- Where: on the heel of the palm of a soft powered glove, lashed with 0.5 mm thread to cloth underneath.
- Job: five tendons arrive in one tube. One leaves for the thumb, four go on into the palm.
- Datum: the point where the three tubes' centre lines meet, all in one plane.
- Incoming trunk: 3.5 mm outside, 1.5 mm bore. It is cable housing: a stainless coil, ground square at the end, in a plastic jacket and with a PTFE liner. The coil carries the push, at 80 MPa in a grasp.
- Thumb tube: 3 mm outside, 1.5 mm bore, 40° to one side of straight on.
- Palm tube: 3.5 mm outside, 1.5 mm bore, 40° to the other side. It is the same cable housing.
- The tubes are bonded in.
- The tendons are 0.3 mm braids, doubled, and slide up to 60 mm under load.
- The trunk pushes with 250 N in a grasp, and 400 N at most in a fault.
- Room: 22 x 20 mm on the palm, 8 mm high.
- Washed. 50 a year.

Friction and wear are decided inside, so the passage comes first. Each way through is one arc of 12.4 mm radius and 1.5 mm bore. It starts at the end of the trunk and ends at the end of the next tube, in line with both, so a tendon meets no edge. Such a fork can't be drilled. It is powder printed in PA12 with the three legs in one layer, then polished.

The legs are 8.5 mm long and 6.2 mm thick. Each tube goes 4 mm into its socket, which has 0.1 mm for glue and a shoulder that takes the push. Two grooves round each leg, 0.8 mm wide, hold the lashing. Under them the wall of the trunk's socket is still 0.9 mm.

Bare shoulders would be too weak for the trunk and the palm tube: the steel coils press with 80 and 64 MPa in a grasp, and the nylon bears about 50. So each of these two sockets is 0.5 mm deeper, for a stainless washer under the tube's end, 3.5 mm outside, 1.5 mm bore and 0.5 mm thick, with the edges of its bore rounded by 0.1 mm and polished for the tendons. The washer's straight bore takes the place of 0.5 mm of the arc, which strays only 0.01 mm from it.

The washer bears on 7.35 mm², so the palm tube makes 27 MPa on its shoulder, and the trunk with 250 N makes 34 MPa. At 400 N it would be 54 MPa, rather more than the nylon bears, so the 41 mm² of glued socket wall round the trunk has to share it. That case is to be pull-tested.

CAD program (CadQuery, mm):

```python
"""Trunk junction."""

import math
import cadquery as cq

TUBE, TRUNK, TUBE_BORE = 3, 3.5, 1.5
GLUE_GAP, SOCKET_DEPTH = 0.1, 4
WASHER = 0.5  # a socket for cable housing is so much deeper, for a stainless washer that spreads the coil's push
FITTING, LASHING = 6.2, 0.8  # outside, and the width of a groove for the thread
JUNCTION_LEG, JUNCTION_FORK, JUNCTION_GROOVES = 8.5, 40, (4.4, 6.6)
JUNCTION_LEGS, FORK_RUN = (0, 180 - JUNCTION_FORK, 180 + JUNCTION_FORK), JUNCTION_LEG - SOCKET_DEPTH
FORK_RADIUS = FORK_RUN / math.tan(math.radians(JUNCTION_FORK / 2))  # one arc leads from the end of a tube to the end of the next


def lashed_barrel(plane, start, end, outside, grooves):
    """A barrel along the plane's x, with grooves for the thread that lashes it down."""
    r = outside / 2
    section = (
        cq.Workplane(plane)
        .moveTo(start, 0)
        .lineTo(start, r - 0.5)
        .tangentArcPoint((0.5, 0.5))
    )
    for x in grooves:
        section = (
            section.lineTo(x - LASHING / 2, r)
            .threePointArc((x, r - LASHING / 2), (x + LASHING / 2, r))
        )
    return (
        section.lineTo(end - 0.5, r)
        .tangentArcPoint((0.5, -0.5))
        .lineTo(end, 0)
        .close()
        .revolve(360, (0, 0, 0), (1, 0, 0))
    )


def passage(plane, *corners):
    """A round hollow along the plane's x, through corners of (x, diameter)."""
    points = [(corners[0][0], 0), (corners[-1][0], 0), *[(x, d / 2) for x, d in reversed(corners)]]
    return cq.Workplane(plane).polyline(points).close().revolve(360, (0, 0, 0), (1, 0, 0))


def tube_socket(mouth, tube):
    """Corners of a socket for a tube, from its shoulder to its lead-in."""
    shoulder, bore = mouth - SOCKET_DEPTH - (WASHER if tube == TRUNK else 0), tube + GLUE_GAP
    return (shoulder, bore), (mouth - 0.3, bore), (mouth, bore + 0.5)


def fork_passage():
    """Two arcs that part from the end of the stem's tube, and end at those of the legs'."""
    half_space = cq.Workplane("XY").box(40, 20, 20, centered=(True, False, True))
    return (
        cq.Workplane("YZ", origin=(FORK_RUN, 0, 0))
        .circle(TUBE_BORE / 2)
        .revolve(JUNCTION_FORK, (FORK_RADIUS, 0, 0), (FORK_RADIUS, -1, 0))
        .intersect(half_space)
        .mirror("XZ", union=True)
    )


tubes = (TRUNK, TUBE, TRUNK)

legs = [cq.Plane.XY().rotated((0, 0, angle)) for angle in JUNCTION_LEGS]
junction = cq.Workplane("XY").sphere(FITTING / 2 + 0.1).rotate((0, 0, 0), (0, 0, 1), 90)
for leg in legs:
    junction = junction.union(lashed_barrel(leg, 0, JUNCTION_LEG, FITTING, JUNCTION_GROOVES))
for leg, tube in zip(legs, tubes):
    junction = junction.cut(passage(leg, *tube_socket(JUNCTION_LEG, tube)))
junction = junction.cut(fork_passage())

result = junction
```
